An electric prosthetic hand needs the first segment of its ring finger, from knuckle to middle joint. All sizes start at the knuckle's axis.

- Middle joint: axis parallel, 40.9 mm on and 6.9 mm toward the palm, turned 19°.
- Both joints bend 75°, half on each side. The palm's notch leaves 10.5 mm beside the centre line toward the little finger and 12 mm toward the middle finger. From 1.5 mm behind the knuckle's axis a heel of the palm, 14 mm wide, reaches 1 mm past it and stops the straight finger.
- Rubber hinges 1.5 mm thick with 0.5 mm barbs. Knuckle: two 4.5 mm straps, 12.5 mm across, bonded from 1.5 to 8.5 mm. Middle: 11 mm across, bonded over 6 mm from 1.5 mm before its axis, the deepest 2.5 mm at full width.
- A closing cord crosses the first face 9.4 mm from its axis and the second 5.4 mm from its own, an opening cord 3.2 mm behind both; each is 0.7 mm. A 0.8 mm lead crosses both joints centrally.
- A 20 N backward knock acts 87 mm out.
- The next segment is 14.4 mm wide.
- 60 °C, sweat; 50 yearly.

The finger turns 19° between its two axes, so the body is lofted along a curve and the opening cord's channel bends at mid-length. That leaves 1 mm of wall between it and the far hinge's slot, where a straight channel would leave 0.3 mm. The closing cord can run straight. Its mouths flare to 2.2 mm at both ends, since both joints turn 75°.

At the knuckle the hinge arrives as two straps, which get a slot each. At the middle joint its full-width end lies in this piece, so there is one wide slot. The lead dips in front of that end, through a groove open to the slot, because a thin wall between them would print as a feather edge.

Faces lean 37.5° to meet flat at full bend. A heel behind the far hinge stops the next segment when straight, as the palm's heel stops the root's square back, and with the closing cord taut in front the two keep most of the knock off the rubber.

The root is 16.3 mm wide, inside the notch with room each side, and the waist 13.9 mm. PETG bears the 60 °C. The piece is printed standing on its root, which keeps slots and channels upright. The foot is only 6 mm deep, and the leaning face in front of it rises just 37.5° from the bed, so that face is printed on support and trimmed flat afterwards.

The part in build123d (millimetres):

```python
"""Ring proximal."""

import math
from bisect import bisect
from collections import namedtuple
from itertools import accumulate
from build123d import *

PLAY = 0.2  # a side, between printed pieces
GAP = 1  # from a joint's axis to the faces beside its web
WEB_T, BRIDGE, BARB, WEB_PLAY, LIP = 1.5, 2.5, 0.5, 0.1, 0.3
HEEL_Y = 1.5
BORE, MOUTH_D, MOUTH_L = 1.4, 2.2, 2.5  # the channels of tendons and leads, and the flared mouths of the closing strand's
LEAD_Y, RETURN_Y = 2.2, 3.2  # a sensor's lead passes a web's bridge at LEAD_Y, and a tendon's opening strand crosses a joint RETURN_Y behind its web
CORD_D, KNOT_D, KNOT_L, KNOT_Y, KNOT_Z = 0.7, 2.4, 5.5, 2.9, 8.8  # the cord, its knot, and the floor of the knot's pocket under a fingertip
PAD_D = 5
PAD_TILT, PAD_BACK, PAD_Y = 40, 2.7, -4.5  # a finger's pad lies sunk in the slope of its tip, PAD_BACK from the end
Hinge = namedtuple("Hinge", "name reach width strap free embed bridge arm lead")
HINGES = (Hinge("base", 75, 12.5, 4.5, 1.5, 7, -1, 9.4, 0), Hinge("middle", 75, 11, 3.25, 1.5, 6, -1, 5.4, 0), Hinge("end", 40, 10, 2.4, 1.25, 5, 1, 1.8, 1.1))
Finger = namedtuple("Finger", "x z fan yaw tilt lengths curls width side")  # side: where its sensor's lead runs
FINGERS = {"index": Finger(27.5, 90.5, 8, 2.5, 1, (46, 23.5, 21), (27, 13, 0), 17.5, 1),
           "middle": Finger(7, 94.5, 3, 7.5, -9, (49, 27, 23), (24, 9, 0), 17.5, 1),
           "ring": Finger(-15, 94, -0.5, 15.5, -11, (41.5, 23.5, 22), (19, -2, 0), 16, -1),
           "little": Finger(-33, 92.5, 2, 18.5, -10, (32, 20, 21), (13, -5, 0), 15.5, -1)}
SEGMENTS = [[(0, 1.02, -11, 4.8, 2.8), (0.2, 0.99, -11.3, 4.9, 2.7), (0.55, 0.87, -9.8, 4.9, 2.3), (0.82, 0.89, -9.4, 5, 2.2), (1, 0.9, -9, 4.9, 2.2)],
            [(0, 0.9, -9, 4.9, 2.2), (0.33, 0.89, -9.2, 4.9, 2.2), (0.7, 0.84, -8.4, 4.9, 2.2), (1, 0.83, -7.8, 4.8, 2.2)],
            [(0, 0.83, -7.8, 4.8, 2.2), (0.45, 0.81, -7.9, 4.5, 2.2), (1, 0.7, -7.3, 3, 2)]]
DOME_L = 6.5
THUMB_SIDE = -1
THUMB_PAD, THUMB_KNOT = Pos(-2.2, 0.4, 63.3) * Rot(4, -25, 0), Pos(2, 1.5, 40) * Rot(0, -90, 0)
UP = (Align.CENTER, Align.CENTER, Align.MIN)


def row_at(rows, at, spans=None):
    """The row at a place between the given ones, on curves that pass through them and never overshoot."""
    spans = spans or [row[0] for row in rows]
    k = min(max(bisect(spans, at) - 1, 0), len(rows) - 2)
    rate = lambda i: [(b - a) / (spans[i + 1] - spans[i]) for a, b in zip(rows[i], rows[i + 1])]
    slope = lambda i: [2 * p * q / (p + q) if p * q > 0 else 0 for p, q in zip(rate(max(i - 1, 0)), rate(min(i, len(rows) - 2)))]
    h = spans[k + 1] - spans[k]
    t = (at - spans[k]) / h
    return [(1 + 2 * t) * (1 - t) ** 2 * a + t * (1 - t) ** 2 * h * p + t * t * (3 - 2 * t) * b + t * t * (t - 1) * h * q
            for a, b, p, q in zip(rows[k], rows[k + 1], slope(k), slope(k + 1))]


def spaced(rows, count):
    """Rows at even steps along the outline."""
    spans = [0, *accumulate(math.hypot(b[0] - a[0], max(abs(v - u) for u, v in zip(a[1:5], b[1:5]))) for a, b in zip(rows, rows[1:]))]
    return [row_at(rows, spans[-1] * k / (count - 1), spans) for k in range(count)]


def section(row, count, wall=0, relief=(), seam=90):
    """The outline of a row as one closed spline through count points, less a wall, with hollows and balls on its front."""
    z, x0, x1, y0, y1, front, back, mid = row
    fine = []
    for degrees in range(seam, seam + 361):
        c, s = math.cos(math.radians(degrees)), math.sin(math.radians(degrees))
        n, deep = (back, y1 - mid - wall) if s > 0 else (front, mid - y0 - wall)
        r = (abs(c) ** n + abs(s) ** n) ** (-1 / n)
        x = (x0 + x1) / 2 + ((x1 - x0) / 2 - wall) * r * c
        sunk = sum(depth * math.exp(-((x - u) / a) ** 2 - ((z - v) / b) ** 2) for u, v, a, b, depth in relief)
        fine.append(Vector(x, mid + deep * r * s + sunk * min(r * s, 0) ** 2, z))
    run = [0, *accumulate((b - a).length for a, b in zip(fine, fine[1:]))]
    spots = [(bisect(run, s := run[-1] * k / count) - 1, s) for k in range(count)]
    points = [fine[i] + (fine[i + 1] - fine[i]) * ((s - run[i]) / (run[i + 1] - run[i])) for i, s in spots]
    return Face(Wire([Edge.make_spline(points, periodic=True, parameters=list(range(count + 1)))]))


def spot(place, x=0, y=0, z=0):
    return (place * Pos(x, y, z)).position


def facing(point, way):
    """A place whose z points along way."""
    return Plane(point, z_dir=way).location


def block(xs, ys, zs, mode=Mode.ADD, at=Location()):
    with Locations(at * Pos(sum(xs) / 2, sum(ys) / 2, sum(zs) / 2)):
        Box(abs(xs[1] - xs[0]), abs(ys[1] - ys[0]), abs(zs[1] - zs[0]), mode=mode)


def channel(points, d, past=1.0):
    """A round passage through points, run out past its ends; past may be a pair, for its start and its end."""
    before, beyond = past if isinstance(past, tuple) else (past, past)
    runs = [before, *[d / 4] * (len(points) - 2), beyond]
    for a, b, before, beyond in zip(points, points[1:], runs, runs[1:]):
        a, b = Vector(a), Vector(b)
        with Locations(facing(a, b - a) * Pos(0, 0, -before)):
            Cylinder(d / 2, before + (b - a).length + beyond, align=UP, mode=Mode.SUBTRACT)


def notch(joint, side, lean, lane=(-30, 30), clear=0, heel=0, flare=0, mode=Mode.SUBTRACT):
    """Trims a piece back from a joint: leaning in front of the web, and behind it square, flared or to a heel of that depth. With clear, the cut follows the closed finger from that depth on."""
    k, closed = math.tan(math.radians(lean)), math.radians(2 * lean)
    back = [(heel, -GAP), (HEEL_Y, -GAP), (HEEL_Y, GAP)] if heel else [(30, GAP + (30 - HEEL_Y) * math.tan(math.radians(flare))), (HEEL_Y, GAP)]
    front = [(-clear, clear * k), (-clear - 30 * math.sin(closed), clear * k - 30 * math.cos(closed))] if clear else [(-40, 40 * k)]
    with BuildSketch(Plane(joint * Plane.YZ.offset(lane[0]).location)) as wedge:
        Polygon(*[(y, side * z) for y, z in [*back, (-GAP / k, GAP), *front, (front[-1][0], -30), (back[0][0], -30)]][::side], align=None)
    extrude(wedge.sketch, amount=lane[1] - lane[0], dir=joint.x_axis.direction, mode=mode)


def tongue_edge(hinge):
    """One edge of a web's tongue, as (x, depth): a waist, a barb that catches behind a tooth of the slot, and a lead-in."""
    half, embed = hinge.width / 2, hinge.embed
    return [(half, 0), (half, embed / 6), (half - BARB, embed / 2), (half, embed / 2), (half, embed * 3 / 4), (half - BARB, embed)]


def both_edges(edge):
    return edge + [(-x, z) for x, z in edge[::-1]]


def bridge_z(hinge):
    """From a joint's axis to where the bridge of its web begins."""
    return hinge.bridge * (hinge.free + hinge.embed - BRIDGE)


def web_slot(joint, side, hinge):
    """The toothed slot that a web's bridge snaps into and is bonded in, or the two for its straps. The lips flare, to lead the tongue in and let the web bend clear of the bond."""
    edge = [(hinge.width / 2 + WEB_PLAY, GAP - PLAY), *((x + WEB_PLAY, hinge.free + depth) for x, depth in tongue_edge(hinge)[1:])]
    half, land = WEB_T / 2 + WEB_PLAY, hinge.width / 2 - hinge.strap - WEB_PLAY
    with BuildPart(mode=Mode.PRIVATE) as slots:
        for plane, outline, reach in ((Plane.XZ, edge, half), (Plane.YZ, [(half + LIP, GAP - PLAY), (half + LIP, GAP), (half, hinge.free)], edge[0][0])):
            with BuildSketch(plane) as slot:
                Polygon(*[(x, side * z) for x, z in both_edges(outline)][::side], align=None)
            extrude(slot.sketch, amount=reach, both=True)
        if side != hinge.bridge:
            Box(2 * land, 30, 30, mode=Mode.SUBTRACT)
    add(joint * slots.part, mode=Mode.SUBTRACT)


def mouths(name, joint, side, hinge, lean=None):
    """Where the channels open in the face of a notch: the tendon's in front of the web, and the lead's on the web's neutral line, where its length doesn't change."""
    lean = math.radians(lean or hinge.reach / 2)
    return (spot(joint, 0, -hinge.arm * math.cos(lean), side * max(GAP, hinge.arm * math.sin(lean))),
            spot(joint, lead_side(name) * hinge.lead, 0, side * GAP))


def along(length, curl, s):
    """The place at s along a segment that curls toward the palm."""
    turn = math.radians(curl) * s / length
    return Pos(0, -s * math.sin(turn / 2), s * math.cos(turn / 2)) * Rot(math.degrees(turn), 0, 0)


def lead_side(name):
    return THUMB_SIDE if name == "thumb" else FINGERS[name].side


def past_bridge(name, joint, hinge):
    """Where a sensor's lead comes to lie beside the bridge of a web: in front of it in a finger, behind it in the thumb."""
    return spot(joint, lead_side(name) * hinge.lead, LEAD_Y if name == "thumb" else -LEAD_Y, bridge_z(hinge))


def lead_groove(name, joint, hinge):
    """Beside a bridge the lead's channel is open to the slot, so that no feather edge stands between them."""
    x, half = lead_side(name) * hinge.lead, BORE / 2 - PLAY
    block((x - half, x + half), (0, past_bridge(name, Location(), hinge).Y), (bridge_z(hinge) - hinge.bridge, bridge_z(hinge) + hinge.bridge * BRIDGE), Mode.SUBTRACT, joint)


def pad_place(name):
    return THUMB_PAD if name == "thumb" else Pos(0, PAD_Y, FINGERS[name].lengths[2] - PAD_BACK) * Rot(90 - PAD_TILT, 0, 0)


def knot_place(name):
    """The floor of the knot's pocket in a digit's tip, facing outward."""
    return THUMB_KNOT if name == "thumb" else Pos(0, KNOT_Y, KNOT_Z) * Rot(90, 0, 0)


def segment_ways(name, k):
    """The lines of the closing strand, the sensor's lead and the opening strand through a segment of a finger. In the tip both strands end at the knot, and the lead passes beside it."""
    f, (tendon, lead), back = FINGERS[name], mouths(name, Location(), 1, HINGES[k]), Vector(0, RETURN_Y, GAP)
    if k == 2:
        knot = knot_place(name) * Pos(0, -KNOT_D / 2)
        return [tendon, spot(knot, z=KNOT_L - CORD_D)], [lead, Vector(f.side * 2.6, -3.8, 5), Vector(f.side * 2.8, -3.8, KNOT_Z + 2), spot(pad_place(name), f.side * 1.2, -0.8)], [back, spot(knot, z=CORD_D + PLAY)]
    middle, joint = (along(f.lengths[k], f.curls[k], f.lengths[k] * share) for share in (0.5, 1))
    ends = mouths(name, joint, -1, HINGES[k + 1])
    past = [past_bridge(name, joint * Pos(0, 0, z), HINGES[1]) for z in (-BRIDGE - 1, 0) if k == 0]
    return [tendon, ends[0]], [lead, *past, ends[1]], [back, *[spot(middle, 0, RETURN_Y)] * (f.curls[k] > 15), spot(joint, *back)]


def flared_mouth(mouth, inside):
    """A channel widens toward a notch, so that the cord bends over no sharp edge."""
    with Locations(facing(mouth, mouth - inside)):
        Cone((BORE - PLAY) / 2, MOUTH_D - (BORE - PLAY) / 2, 2 * MOUTH_L, mode=Mode.SUBTRACT)


def digit_tip(name):
    """The seat of the grip sensor and its pad, and the pocket of the tendon's knot."""
    with Locations(pad_place(name)):
        Cylinder((PAD_D + PLAY) / 2, 5, align=UP, mode=Mode.SUBTRACT)
    with Locations(knot_place(name)):
        Cylinder((KNOT_D + PLAY) / 2, 15, align=UP, mode=Mode.SUBTRACT)


def segment_rows(name, k):
    """A segment's rows, with its heel or its dome."""
    f = FINGERS[name]
    length = f.lengths[k] + (-DOME_L if k == 2 else 2 * GAP)
    rows = [(s * length, -w * f.width / 2, w * f.width / 2, y0, y1, 2.1, back, 0.45 * y0 + 0.55 * y1) for s, w, y0, y1, back in SEGMENTS[k]]
    if k == 2:
        _, x0, x1, y0, y1, _, _, mid = rows[-1]
        for degrees in (20, 40, 60, 75, 86):
            out, rise, y = math.cos(math.radians(degrees)), math.sin(math.radians(degrees)), (y0 + y1) / 2
            rows.append((length + DOME_L * rise, x0 * out, x1 * out, y + (y0 - y) * out, y + (y1 - y) * out, 2, 2, y + (mid - y) * out))
    return spaced(rows, 16 if k == 2 else 10)


name = "ring"
k = 0

length, curl = FINGERS[name].lengths[k], FINGERS[name].curls[k]
tendon, lead, back = segment_ways(name, k)
with BuildPart() as segment:
    loft([along(length, curl, row[0]) * section((0, *row[1:]), 16, seam=180) for row in segment_rows(name, k)])
    notch(Location(), 1, HINGES[k].reach / 2)
    web_slot(Location(), 1, HINGES[k])
    if k < 2:
        notch(along(length, curl, length), -1, HINGES[k + 1].reach / 2, heel=30)
        web_slot(along(length, curl, length), -1, HINGES[k + 1])
        flared_mouth(*tendon)
    else:
        digit_tip(name)
        block([x * FINGERS[name].side for x in (PLAY - BORE / 2, BORE)], (-HINGES[k].arm - PLAY, 0), (0, bridge_z(HINGES[k]) + BRIDGE), Mode.SUBTRACT)  # past the bridge, strand and lead run in a groove of the slot
    if k == 0:
        flared_mouth(*tendon[::-1])
        lead_groove(name, along(length, curl, length), HINGES[1])
    channel(tendon, BORE, (2, 1))
    channel(lead, BORE)
    channel(back, BORE)

result = segment.part
```
